We need a propeller for two of the four rotors of a 38 g indoor flying toy, 400,000 a year. Seen from above it turns anticlockwise, and it has to lift 9.5 gf at about 26,000 rpm, and 16 gf at full throttle.

Take the motor's upper face as z = 0. The shaft is 0.8 mm thick and stands 5 mm out of it. Two fixed claws round the shaft rise to z = 0.9 and leave a circle of 2.7 mm radius free. The next rotor's axis is 46 mm away and has a propeller of the same size. The cage's rim is 25.3 mm from the axis and bends inward in a crash. The web above is 13 mm up at its lowest.

It will strike things at speed. It must stay on the shaft without glue, yet come off for replacement.

At 38 mm across, the propeller leaves 8 mm to its neighbour and 6.3 mm for the rim to bend in. It is moulded in PA6, which is tough enough for strikes and holds a press fit.

The hub is 4 mm across, so it turns inside the claws, and 6 mm high. Its bore of 0.75 mm on the 0.8 mm shaft gives the grip, over 4.2 mm behind a short lead-in.

Two blades keep the weight down. Their pitch falls from 33 degrees at the root to 14 at the tip, because the tip moves much faster: 18.9 mm x 2,720 rad/s = 51 m/s in hover. Seen from above, the chord is widest, 6.7 mm, at a radius of 11 mm.

The sections are cambered, with a blunt nose and a thin tail. Measured upright, they are 0.7 to 1 mm thick so that the mould fills, and both edges end in a land of 0.2 mm.

The part in CadQuery (millimetres):

```python
"""Anticlockwise propeller. Its z = 0 is the hub's underside, 0.4 mm above the motor's upper face.

MOTOR_Z and PROP_Z are heights above the soles of the toy's feet.
"""

import math
import cadquery as cq

PRESS = 0.05
MOTOR_L = 16
MOTOR_Z = 7
SHAFT_D = 0.8
SHAFT_L = 5
PROP_Z, PROP_HUB_D, PROP_HUB_H = 23.4, 4, 6
BLADE_Z, BLADE_CAMBER, BLADE_EDGE = 2.9, 20, 0.2  # height of the blade's middle, radius of its camber, land on both edges
BLADE = [(1.2, 1.3, -1.3, 33, 1), (5, 1.9, -2.1, 28, 0.85), (8, 2.5, -3, 24, 0.8), (11, 3, -3.7, 20, 0.8), (14, 3, -3.5, 17, 0.75),
         (17, 2.6, -2.7, 15, 0.75), (18.9, 1.9, -1.7, 14, 0.7)]
AEROFOIL = [(0, 0), (0.06, 0.62), (0.3, 1), (0.65, 0.9), (1, 0)]  # share of the chord from the leading edge, share of the thickness


def camber_point(radius, pitch, y, above=0):
    """A point of the blade's twisted middle sheet, or that far over it."""
    return cq.Vector(radius, y, BLADE_Z + y * math.tan(math.radians(pitch)) - y * y / (2 * BLADE_CAMBER) + above)


def blade_section(radius, front, back, pitch, thickness):
    """A cambered aerofoil with a blunt nose and a thin tail."""
    stations = [(front + (back - front) * along, (BLADE_EDGE + (thickness - BLADE_EDGE) * share) / 2) for along, share in AEROFOIL]
    upper, lower = ([camber_point(radius, pitch, y, side * half) for y, half in stations] for side in (1, -1))
    faces = [cq.Edge.makeSpline(points, parameters=[along for along, _ in AEROFOIL]) for points in (upper, lower)]
    return cq.Wire.assembleEdges(
        [faces[0], cq.Edge.makeLine(upper[-1], lower[-1]), faces[1], cq.Edge.makeLine(lower[0], upper[0])]
    )


def make_propeller_a():
    """Lifts when it turns anticlockwise, seen from above."""
    hub, rim, round_r = PROP_HUB_D / 2, PROP_HUB_D / 2 - 0.05, 1.3
    lean = math.atan2(hub - rim, PROP_HUB_H - BLADE_Z)
    reach = round_r * math.tan((math.pi / 2 - lean) / 2)  # from the rim's sharp corner to the ends of its rounding
    body = (
        cq.Workplane("XZ")
        .moveTo(0, 0)
        .lineTo(rim, 0)
        .lineTo(hub, BLADE_Z)
        .lineTo(rim + reach * math.sin(lean), PROP_HUB_H - reach * math.cos(lean))
        .tangentArcPoint((rim - reach, PROP_HUB_H), relative=False)
        .lineTo(0, PROP_HUB_H)
        .close()
        .revolve(360, (0, 0), (0, 1))
    )

    blade = cq.Workplane(obj=cq.Solid.makeLoft([blade_section(*row) for row in BLADE]))
    body = body.union(blade).union(blade.rotate((0, 0, 0), (0, 0, 1), 180))

    bore, depth = (SHAFT_D - PRESS) / 2, MOTOR_Z + MOTOR_L + SHAFT_L - PROP_Z
    shaft_hole = (
        cq.Workplane("XZ")
        .polyline([(0, 0), (bore + 0.3, 0), (bore, 0.4), (bore, depth), (0, depth)])
        .close()
        .revolve(360, (0, 0), (0, 1))
    )
    return body.cut(shaft_hole)


result = make_propeller_a()
```
